In an air gripper, a sliding fork swings each jaw by a roller that runs in a slot in the jaw's lever. Design the roller.

- It turns on a hardened 5.01 mm pin held at both ends, between fork cheeks 18.6 mm apart.
- The slot is 8.00 mm wide, with ground, case-hardened flanks. One flank is 18 mm wide, the other only 13 mm, both centred in the fork.
- It presses on the narrow flank with 1.5 kN in normal use, and with 3.1 kN when one jaw takes the whole load.
- It rolls about 12 mm along the slot and part of the way back in each swing, greased.
- Play on the pin and in the slot: under 0.01 mm each, since both show at the jaw.
- Yearly need: 2,000.

An 8 mm roller on a 5 mm pin has a wall of only 1.5 mm. Hardening just a skin would leave little core, so it is turned from 100Cr6, hardened right through, and ground in the bore and on the track.

The track is 12 mm long and the ends taper to 7.4 mm. The roller is 18.2 mm long and can drift 0.2 mm either way between the cheeks, yet its track stays on the 13 mm flank and never rides on an edge. Contact stress is about 1,070 MPa at 1.5 kN and 1,540 MPa at 3.1 kN.

Under load only the bore slides. Its full length keeps the pressure there low: 1,500 / (5 × 18.2) = 16 MPa.

Outside diameter and bore each leave 0.008 mm of play. Rollers are sorted into grades and paired with pins and slots to hold that.

CAD program (build123d, mm):

```python
"""Roller. The middle of the track is z = 0."""

from build123d import *

EDGE = 0.3                      # broken edges and small lead-ins
PLAY = 0.008                    # of pivot, roller, slot and guide bush, each gauged and paired in grades of 0.002: 0.09 degrees at a jaw, rated 0.1
SLOT_W = 8
DRIVE_PIN_D = 5.01                              # a 5 m6 dowel
FORK_W = 18.6
ROLLER_D, ROLLER_BORE_D, ROLLER_L = SLOT_W - PLAY, DRIVE_PIN_D + PLAY, FORK_W - 0.4
ROLLER_TRACK, ROLLER_END_D = 12, 7.4


def section(*points):
    """Half the section of a round piece, from (diameter, z) corners."""
    with BuildSketch(Plane.XZ) as half:
        Polygon(*[(d / 2, z) for d, z in points], align=None)
    return half.sketch


half = [(ROLLER_D, ROLLER_TRACK / 2), (ROLLER_END_D, ROLLER_L / 2), (ROLLER_BORE_D + 2 * EDGE, ROLLER_L / 2), (ROLLER_BORE_D, ROLLER_L / 2 - EDGE)]
with BuildPart() as roller:
    revolve(section(*half, *[(d, -z) for d, z in half[::-1]]), Axis.Z)

result = roller.part
```
